A walking robot has servos lying on their sides on flat plates, in its feet and its shoulders. One bracket should fasten the servo in all six places, 1,200 a year.

Take the servo's output axis as datum, x toward its tail, z away from the plate.

- The servo's two rail faces are 30 mm apart. Facing the plate, each has M2 threads at x = 6.5, 14.5, 22.5 and 30.5, z = -13.5, and one at x = 36, z = -8.
- Its rails' lugs reach down to z = -16, where their outer edges are chamfered 0.8 mm. Between them, over a width of 21 mm, the case is hollowed back to z = -12.
- On each rail face, raised covers begin at z = -10.3 and end at x = 29.
- The plate's face is at z = -18, with M2 screws coming through it at x = 7.5 and 29.5, 6.5 mm either side of the middle.
- The output torque reaches 1.8 N m.

The servo must be gripped on two faces and screwed down from the far side of a plate. I use a channel of 1.5 mm 5052-H32, laser cut and folded, 37 mm long.

It is 30.3 mm wide inside. The 0.3 mm lets the servo slide in, and the screws draw the flanges home. The flanges stop at z = -10.7, below the raised covers. Past the covers, at the tail, they rise to z = -4 to take the fifth screw on each side.

The other four holes in each flange end 0.4 mm from the bend, where about 3 mm is needed, so folding would pull them out of shape. These eight are left out of the laser cut and drilled at 2.2 mm in a jig after folding, which makes 9,600 holes a year to drill.

The web lies 0.5 mm under the rails, so a loose nut couldn't be held. Four clinch nuts are pressed in instead. Their shanks measure up to 4.22 mm and wouldn't enter 4.2 mm holes, so the holes are 4.25 mm, +0.08/0. Their 1.5 mm bodies stand in the hollow between the rails, 9.65 mm from the middle at most, where 10.5 mm is free.

At 1.8 N m each plate screw pulls 1800 / (2 x 22) = 41 N, which is light for M2.

The model, in FreeCAD:

```python
"""Servo mount."""

import math
import FreeCAD as App
import Part
from FreeCAD import Vector

SHEET = 1.5
M2_CLEAR = 2.2
CLINCH_HOLE = 4.25  # +0.08/0, for shanks of up to 4.22
RAIL_Z = 15
RAIL_Y = 13.5
RAIL_PITCH = 8
TAIL_X = 36
TAIL_Y = 8
RAIL_X = [6.5 + k * RAIL_PITCH for k in range(4)]
CHANNEL_PLAY = 0.3  # over the servo's rails, whose chamfered lugs lead it in; the screws draw the flanges home
CHANNEL_IN = 2 * RAIL_Z + CHANNEL_PLAY
SEAT, FLANGE_EDGE = 18, 10.7  # from a servo's axis to the back of a bracket on its side, and to the flange's edge
MOUNT_MID = 18.5
MOUNT_BOLTS = (22, 13)


def outline(rounds):
    """A face in x and z inside tangents drawn anticlockwise from round to round: (x, z, radius), hollow if negative, a corner if 0."""
    lines, edges = [], []
    for (x0, z0, r0), (x1, z1, r1) in zip(rounds, rounds[1:] + rounds[:1]):
        a = math.atan2(z1 - z0, x1 - x0) - math.acos((r0 - r1) / math.hypot(x1 - x0, z1 - z0))
        out = Vector(math.cos(a), 0, math.sin(a))
        lines.append((Vector(x0, 0, z0) + out * r0, Vector(x1, 0, z1) + out * r1))
    for (start, end), (onward, _), (x, z, r) in zip(lines, lines[1:] + lines[:1], rounds[1:] + rounds[:1]):
        edges.append(Part.LineSegment(start, end).toShape())
        if (onward - end).Length > 1e-6:
            centre = Vector(x, 0, z)
            middle = (end - centre) + (onward - centre)
            middle.normalize()
            edges.append(Part.Arc(end, centre + middle * abs(r), onward).toShape())
    return Part.Face(Part.Wire(edges))


def bend(start, end, inward, angle=90, t=SHEET):
    """The bend that begins at the edge start-end of a sheet's outer face; the sheet lies left of it, seen from inside."""
    section = Part.Face(Part.makePolygon([start, end, end + inward * t, start + inward * t, start]))
    return section.revolve(start + inward * (2 * t), start - end, angle)


def root(web_z):
    """Where a flange's flat begins, over a web whose outer face is at web_z."""
    return web_z - math.copysign(2 * SHEET, web_z)


def channel(ear, x0, x1, inside, web_z):
    """A U along x from x0 to x1: the web's outer face at web_z, and two ears, drawn in x and z, inside apart."""
    flat, up = inside / 2 - SHEET, -math.copysign(1, web_z)
    web = Part.makeBox(x1 - x0, 2 * flat, SHEET, Vector(x0, -flat, min(web_z, web_z + up * SHEET)))
    fold = bend(Vector(x0, -up * flat, web_z), Vector(x1, -up * flat, web_z), Vector(0, 0, up))
    front = ear.translated(Vector(0, -inside / 2, 0)).extrude(Vector(0, -SHEET, 0))
    rear = ear.translated(Vector(0, inside / 2, 0)).extrude(Vector(0, SHEET, 0))
    other_fold = fold.mirror(Vector(0, 0, 0), Vector(0, 1, 0))
    return web.multiFuse([fold, other_fold, front, rear]).removeSplitter()


def holes(normal, points, d, deep=100):
    """Drills along the normal, deep to either side of the points."""
    return [Part.makeCylinder(d / 2, 2 * deep, p - normal * deep, normal) for p in points]


def grid(x, y, wide, high):
    return [Vector(x + i * wide / 2, y + j * high / 2, 0) for i in (-1, 1) for j in (-1, 1)]


MOUNT_SCREWS = [*(Vector(x, 0, -RAIL_Y) for x in RAIL_X), Vector(TAIL_X, 0, -TAIL_Y)]
MOUNT_HOLES = grid(MOUNT_MID, 0, *MOUNT_BOLTS)

x0, x1, z = 2.5, TAIL_X + 3.5, root(-SEAT)
flange = outline([(x0, z, 0), (x1, z, 0), (x1 - 1.5, -5.5, 1.5), (TAIL_X - 1.7, -5.5, 1.5),
                  (TAIL_X - 4.2, 1 - FLANGE_EDGE, -1), (x0 + 1.5, -1.5 - FLANGE_EDGE, 1.5)])
mount = channel(flange, x0, x1, CHANNEL_IN, -SEAT)
mount = mount.cut(holes(Vector(0, 1, 0), MOUNT_SCREWS, M2_CLEAR))  # the four along each bend are drilled after folding
mount = mount.cut(holes(Vector(0, 0, 1), MOUNT_HOLES, CLINCH_HOLE))

result = mount
Part.show(result)
```
